Job: the beam between a drone's hinge and its rotor. Measure along it from the inner end.

A socket with a 25.15 mm bore takes the first 27 mm. A motor clamp bored 25 mm grips from 294 mm outward. The rotor's axis is at 316 mm, and a speed controller begins at 321 mm, so the beam must end before it. Peak thrust is 41 N upward at the rotor.

An M3 screw in the socket at 11 mm and a 3 mm dowel in the clamp at 309 mm, both entering from the top, must stop the beam from turning. Battery leads at 50 V run inside to the controller. Three motor leads come back out at the top through a grommet for a 10 mm hole, between socket and clamp. Each end is stiffened by a bonded aluminium liner, 24 mm long and of 22.85 mm outside diameter. Outdoor use. Quantity: 480 a year.

Leads inside and fixed bores outside call for a round tube, 25 mm across with a 1 mm wall. I saw it to 320 mm from roll-wrapped phenolic tube and drill it in a jig. Between the liners the laminate insulates the 50 V leads if their covering chafes. The liners are bare metal inside, so these leads need a braided plastic sleeve through both. The three motor leads switch the same 50 V and need one of their own through the outer liner.

The worst bending is at the socket's mouth: 41 N x 289 mm = 11.8 N m, which over a section modulus of 435 mm³ is 27 MPa. Strength is ample. Stiffness is the price: at about 8 GPa the rotor rises 7.6 mm at full thrust, and vibration has to be tested.

All three holes lie on one line along the top, so the jig drills them in one setting. Those at 11 and 309 mm are 3.05 mm, close on screw and dowel, since they set the rotor upright. The 10 mm lead hole is at 284 mm, 5 mm clear of the clamp, where bending has fallen to 1.3 N m.

The part in FreeCAD (millimetres):

```python
"""Arm tube."""

import FreeCAD as App
import Part
from FreeCAD import Vector

ARM_REACH = 325  # reach: from the hinge's joint face to the rotor axis
KEY_HOLE = 3.05
TUBE_D, TUBE_WALL, TUBE_START, TUBE_L, TUBE_SCREW_X = 25, 1, 9, 320, 20
GROMMET_X = ARM_REACH - 32
GROMMET_D = 10
POD_DOWEL_X = 2 * TUBE_START + TUBE_L - TUBE_SCREW_X - ARM_REACH  # clocks the saddle on tube and liner
UP, DOWN = Vector(0, 0, 1), Vector(0, 0, -1)

way = Vector(1, 0, 0)

tube = Part.makeCylinder(TUBE_D / 2, TUBE_L, Vector(0, 0, 0), way)
tube = tube.cut(Part.makeCylinder(TUBE_D / 2 - TUBE_WALL, TUBE_L, Vector(0, 0, 0), way))

for x in (TUBE_SCREW_X, ARM_REACH + POD_DOWEL_X):
    tube = tube.cut(Part.makeCylinder(KEY_HOLE / 2, 2, Vector(x - TUBE_START, 0, TUBE_D / 2), DOWN))
tube = tube.cut(Part.makeCylinder(GROMMET_D / 2, 4, Vector(GROMMET_X - TUBE_START, 0, TUBE_D / 2), DOWN))

result = tube
Part.show(result)
```
